A survey drone carries a two-cylinder petrol engine behind its body. This part encloses the engine and carries on the body's shape. Positions are x from the centre line, y aft of the wing's leading edge and z above the chord plane.

- The body ends at y 530, about 440 wide, from z -150 to 70. Its outer surface is supplied as data.
- M4 threads sit under the body's skin at x ±85, y 519, above and below.
- Plug caps reach x ±126. The throttle linkage reaches z 51 between y 552 and 592.
- Two silencers, 38 in diameter, lie at x ±65, z -74, from y 549 aft. They reach 250 °C.
- Cooling air arrives from the front and must leave, with the exhaust.
- The propeller's hub starts at y 686.
- It must come off rearwards for engine work, once the propeller is off.
- 50 a year; rain, petrol and vibration.

The shape is doubly curved, and 50 a year would hardly repay a mould, so I print it in PA12 and paint it.

It continues the body's surface from y 508 to 660, with a 1.8 mm wall. The first 22 mm lap over the body with 1 mm of clearance, and four 5.5 mm holes there meet the M4 threads. It slides on from behind in one piece. The back stays open as the outlet for cooling air and exhaust, and ends 26 mm before the propeller's hub.

The lap needs that 1 mm. Printed PA12 holds about 0.3 %, which is 1.3 mm on a width of 440, or 0.7 mm a side, and paint takes about 0.1 mm more. That leaves 0.2 mm; with a clearance of only 0.1 mm the cowl could jam before its holes meet the threads. The holes are wide for the same reason. Over the 170 mm between them 0.3 % is 0.5 mm, which takes all the play of an M4 screw in a 4.5 mm hole; 5.5 mm gives it 0.75 mm each way. Washers 12 mm wide go under the screws' heads, and the screws draw the thin wall down onto the body.

Nylon cannot stand near 250 °C. From y 585 aft I therefore cut away the whole underside between x -128 and 128. The silencers reach x ±84, so the sides of the opening stand 44 mm off. The floor left in front of it lies more than 30 mm below them. The front corners of the opening have a 25 mm radius, so that no crack starts there.

The model, in CadQuery:

```python
"""Cowl. Slides over the end of the body; the cooling air and the exhaust leave at its open back, which is cut away under the silencers."""

import functools
import math
import cadquery as cq

SIDES = (1, -1)  # port, starboard
ROOT_SECTION = (0, 470, 44, 24, 0.5, 0.32, 0.26, 1)
BODY_ROWS = [  # at even steps from the centre line to BODY_HALF, where the wing stubs begin
    (-540, 800, 145, 193, 0.85, 0.39, 0.50, 1.8),
    (-523, 782, 138, 192, 0.85, 0.39, 0.50, 1.8),
    (-476, 714, 119, 186, 0.84, 0.39, 0.51, 1.8),
    (-392, 594, 93, 168, 0.80, 0.39, 0.52, 1.7),
    (-284, 510, 69, 135, 0.73, 0.39, 0.51, 1.5),
    (-168, 478, 54, 80, 0.63, 0.37, 0.46, 1.2),
    (-54, 471, 47, 38, 0.54, 0.34, 0.34, 1.05),
    ROOT_SECTION]
BODY_HALF = 420
WING_ROOT = 630
SECTION_POINTS, SECTION_PITCH = 22, 15
EDGE = 0.8  # half the thickness of a trailing edge
BOND = 0.15
COWL_GAP = 1.0  # to the body: a print may be 0.7 too small a side, and paint takes 0.1
COWL_Y, COWL_HALF, COWL_WALL = (508, 660), 270, 1.8
COWL_SCREWS = [(s * 85, 519, side) for side in (1, -1) for s in SIDES]
COWL_OUTLET = (128, 585, -45)  # half width, front and top of the opening under the silencers
COWL_HOLE = 5.5  # for M4 screws on 12 mm washers


@functools.cache
def body_slopes():
    """Spanwise slopes of a fair curve through BODY_ROWS, level at the centre line and at the last row."""
    slopes = [[0.0] * len(BODY_ROWS[0]) for _ in BODY_ROWS]
    for _ in range(40):
        for k in range(1, len(BODY_ROWS) - 1):
            slopes[k] = [(3 * (b - a) - p - q) / 4 for a, b, p, q in zip(BODY_ROWS[k - 1], BODY_ROWS[k + 1], slopes[k - 1], slopes[k + 1])]
    return slopes


@functools.cache
def centre(x):
    """The blended body, and beyond it the parallel wing stubs."""
    k, t = divmod(min(abs(x), BODY_HALF - 1e-9) / BODY_HALF * (len(BODY_ROWS) - 1), 1)
    k, slopes = int(k), body_slopes()
    return tuple((1 + 2 * t) * (1 - t) ** 2 * a + t * (1 - t) ** 2 * p + t * t * (3 - 2 * t) * b + t * t * (t - 1) * q
                 for a, b, p, q in zip(BODY_ROWS[k], BODY_ROWS[k + 1], slopes[k], slopes[k + 1]))


def outer_point(surface, x, u, side):
    """(y, height) at the fraction u of the chord; side is 1 above the chord plane and -1 below."""
    front, back, high, deep, nose, crest_up, crest_down, full = surface(x)
    size, crest, full = (high, crest_up, 1) if side > 0 else (deep, crest_down, full)
    g = (u / crest) ** nose * (1 - u) / (1 - crest) * math.exp((1 / (1 - crest) - nose / crest) * (u - crest))
    return front + (back - front) * u, (size - EDGE * crest) * g * full / (1 + g * (full - 1)) + EDGE * u


def point(surface, x, s, side, inset):
    """The same, inset square to the surface; s runs from 0 to 1 and crowds the points at the nose."""
    u = max(s * s, 1e-9)
    y, z = outer_point(surface, x, u, side)
    y1, z1 = outer_point(surface, x, u * 0.9999, side)
    y2, z2 = outer_point(surface, x + 0.01, u, side)
    run = math.hypot(y - y1, z - z1)
    ny, nz = (z1 - z) / run, (y - y1) / run
    inset *= math.hypot(1, ((y2 - y) * ny + (z2 - z) * nz) / 0.01)
    return y - ny * inset, z - nz * inset


def solve(beyond, low, high):
    """Where between low and high the test turns true."""
    for _ in range(28):
        middle = (low + high) / 2
        low, high = (low, middle) if beyond(middle) else (middle, high)
    return high


def level(surface, x, y, side):
    """z of the face at x, y."""
    s = solve(lambda s: point(surface, x, s, side, 0)[0] > y, 0, 1)
    return side * (point(surface, x, s, side, 0)[1] + BOND / 2)


def on_skin(surface, x, y, side):
    """A place on the face at x, y; its z points out of the aircraft."""
    z = level(surface, x, y, side)
    out = cq.Vector(z - level(surface, x + 0.1, y, side), z - level(surface, x, y + 0.1, side), 0.1).normalized() * side
    return cq.Plane(origin=(x, y, z), xDir=cq.Vector(0, 1, 0).cross(out), normal=out)


def contour(surface, x, side, inset):
    """Points of half a section, from the nose back."""
    points = [point(surface, x, k / SECTION_POINTS, side, inset) for k in range(SECTION_POINTS + 1)]
    points[0] = (points[0][0], 0)
    # a face outside the skin also clears its trailing edge
    points[-1] = (points[-1][0] - 2 * inset * math.hypot(1, surface(x + 0.5)[1] - surface(x - 0.5)[1]), points[-1][1])
    return [cq.Vector(x, y, side * (z + BOND / 2)) for y, z in points]


def ring(*runs):
    """A closed wire: a fair curve through each run of points, and straight lines between the runs."""
    edges = []
    for run, following in zip(runs, runs[1:] + runs[:1]):
        edges.append(cq.Edge.makeSpline(run, parameters=list(range(len(run)))))
        edges.append(cq.Edge.makeLine(run[-1], following[0]))
    return cq.Wire.assembleEdges(edges)


def stations(a, b):
    count = round((b - a) / SECTION_PITCH)
    return [a + (b - a) * k / count for k in range(count + 1)]


def envelope(surface, a, b, inset):
    """All that lies inside the face, from x = a to b."""
    sections = [ring(contour(surface, x, 1, inset), contour(surface, x, -1, inset)[::-1]) for x in stations(a, b)]
    return cq.Workplane(obj=cq.Solid.makeLoft(sections))


half, front, top = COWL_OUTLET
slab = (
    cq.Workplane("XY", origin=(0, COWL_Y[0], 0))
    .box(2 * WING_ROOT, COWL_Y[1] - COWL_Y[0], 500, centered=(True, False, True))
)
outlet = (
    cq.Workplane("XY", origin=(0, front, top - 200))
    .box(2 * half, COWL_Y[1] + 50 - front, 200, centered=(True, False, False))
    .edges("|Z").fillet(25)
)

cowl = (
    envelope(centre, -COWL_HALF, COWL_HALF, -COWL_GAP - COWL_WALL)
    .intersect(slab)
    .cut(envelope(centre, -COWL_HALF - SECTION_PITCH, COWL_HALF + SECTION_PITCH, -COWL_GAP))
    .cut(outlet)
)
for at in COWL_SCREWS:
    cowl = cowl.cut(cq.Workplane(on_skin(centre, *at)).circle(COWL_HOLE / 2).extrude(4, both=True))

result = cowl
```
